- Closes the underside of a swivelling drive turret on a floor robot and keeps its axle in when the robot is lifted. The floor's push, 2.5 N, goes up into the turret and not through this part.
- Datum: swivel axis, floor at z 0; x runs along the axle. All in mm.
- Turret: flat underside at z 6.6, two 2.2 mm screws at (0, ±11).
- Axle: 2 mm, at z 10. It lies in seats open downward in the turret's walls, x = ±7.35 to ±8.65, about 2.2 wide.
- Wheels: 20 across, 4.6 wide, centred at x = ±11.2.
- Gear on the axle: radius 5.2, from x = -7.1 to -2.8; a collar of radius 2.2 goes on to x = -7.3.
- The turret swivels endlessly in a round opening of radius 18.9, whose edge is at z 5.
- Stay 2.5 clear of the floor. Dust and damp.
- 200,000 a year.

The opening asks for a round plate. It has a radius of 17.9 mm, which leaves 1 mm all round, and is 1.6 mm thick from z 5 to the turret's underside. It is moulded in ABS, as it carries only the axle set's own weight.

The wheels pass through two windows with at least 0.2 mm at their sides. The windows' outer corners leave a rim of about 1.2 mm, the thinnest place in the plate.

The gear reaches down to z 4.8, below the plate itself. A hollow bulge goes round it, with its floor at z 4.3 and its underside at z 3.1. Its sides lean 15°.

Two tongues rise into the open axle seats and end 0.075 mm under the axle. They stop it from dropping out but do not rub while it is loaded upward. Two plain 2.4 mm holes take the screws.

The part in CadQuery (millimetres):

```python
"""Turret cap."""

import cadquery as cq

DRAFT = 1
CLEAR = 2.4
UNDER = 5  # floor clearance
CAP_R = 17.9
WHEEL_R = 10
WHEEL_W = 4.6
WHEEL_X = 11.2
TURRET_HALF = 8.6
CAP_TOP = UNDER + 1.6
CAP_SCREWS = [(0, 11), (0, -11)]
LOOSE = 2.15


def drafted(x0, x1, y0, y1, z0, z1, angle=DRAFT, radius=0):
    """The rectangle stands at z0 and narrows toward z1; its corners may have a radius."""
    sketch = cq.Sketch().rect(abs(x1 - x0), abs(y1 - y0))
    if radius:
        sketch = sketch.vertices().fillet(radius).reset()
    return (
        cq.Workplane("XY", origin=((x0 + x1) / 2, (y0 + y1) / 2, z0))
        .placeSketch(sketch)
        .extrude(z1 - z0, taper=angle)
    )


cap = (
    cq.Workplane("XY", origin=(0, 0, UNDER))
    .circle(CAP_R)
    .extrude(CAP_TOP - UNDER, taper=DRAFT)
    .union(drafted(-TURRET_HALF, 2, -5.9, 5.9, UNDER, UNDER - 1.9, 15, 1.5))  # bulge under the axle's gear
    .cut(drafted(-TURRET_HALF + 1.25, 0.8, -4.7, 4.7, CAP_TOP, UNDER - 0.7, 3, 0.8))
)
for s in (1, -1):
    cap = cap.cut(
        drafted(s * (WHEEL_X - WHEEL_W / 2 - 0.25), s * (WHEEL_X + WHEEL_W / 2 + 0.4), -9.8, 9.8, CAP_TOP, UNDER, radius=0.8)
    )
    # tongues that close the axle's seats
    cap = cap.union(
        drafted(s * (TURRET_HALF - 1.25), s * (TURRET_HALF - 0.05), -1.05, 1.05, CAP_TOP, WHEEL_R - LOOSE / 2)
    )
cap = cap.cut(
    cq.Workplane("XY", origin=(0, 0, UNDER))
    .pushPoints(CAP_SCREWS)
    .circle(CLEAR / 2)
    .extrude(CAP_TOP - UNDER)
)

result = cap
```
